The top of a gantry's base is a deck of separate pieces, 8 mm thick. Three are panels that slide out backward to open the electrics. This part shuts them in.

- All deck pieces end in one plane at the rear, flush with the ends of the base's side walls. The base is 656 mm wide.
- Their rear edges have M3 threads, 9 mm deep at mid-thickness: on the machine's centre line, and at 82.5, 169.5 and 237.5 mm to either side.
- Below, the rear panel's folded edge stands 12 mm out from that plane, its top 0.4 mm under the deck's underside.
- Nothing may rise above the deck, where tables travel.
- The user takes it off with one hexagon key, from behind.
- It is visible and is gripped when the machine is moved. 300 a year.

One bar across the whole base locks all the deck pieces at once, so service starts with seven screws and one loose part.

Its section comes from what it borders: 8 mm high, to continue the deck, and 12 mm deep, to end flush with the rear panel's folded edge. That is a stock size of flat bar, so I saw 6063-T6 to 656 mm, chamfer it and drill it. Sawing and drilling alone would leave every edge sharp, worst at the sawn ends, on a bar that hands grip when the machine is moved. So all its outer edges have a 0.3 mm chamfer, cut ahead of the anodising.

The seven holes are 3.6 mm, plain and at mid-height. Fixed threads in several separate deck pieces never line up perfectly, and the 0.6 mm of play takes that up. An M3 x 20 button screw passes the 12 mm and leaves 8 mm in the 9 mm threads. There is no counterbore: the low heads stand in the open at the back, where a key reaches them easily.

With no threads or earth points to mask, the bar is anodised all over.

The part in CadQuery (millimetres):

```python
"""Deck bar."""

import cadquery as cq

EDGE_BREAK = 0.3  # chamfer on the cut edges that a hand meets
BASE_W = 656
SIDE_REAR = 508
BASE_REAR = 520
SIDE_W = 30
DECK_T = 8
DECK_STRIP_SCREWS = 87
TABLES_X = (-126, 126)
Y_HOUSING_W = 102


def pair(distance, about=0):
    return (about - distance / 2, about + distance / 2)


BRACKET_X = BASE_W / 2 - SIDE_W
DECK_OUTER = pair(Y_HOUSING_W, TABLES_X[1])[1]
SIDE_PANELS_X = pair(BRACKET_X + DECK_OUTER)
DECK_BAR_D = BASE_REAR - SIDE_REAR
DECK_BAR_X = sorted([0, *SIDE_PANELS_X, *[x for table in TABLES_X for x in pair(DECK_STRIP_SCREWS, table)]])

bar = (
    cq.Workplane("XY")
    .box(BASE_W, DECK_BAR_D, DECK_T, centered=(True, False, False))
    .edges()
    .chamfer(EDGE_BREAK)
    .faces(">Y")
    .workplane(origin=(0, DECK_BAR_D, DECK_T / 2))
    .pushPoints([(x, 0) for x in DECK_BAR_X])
    .hole(3.6)
)

result = bar
```
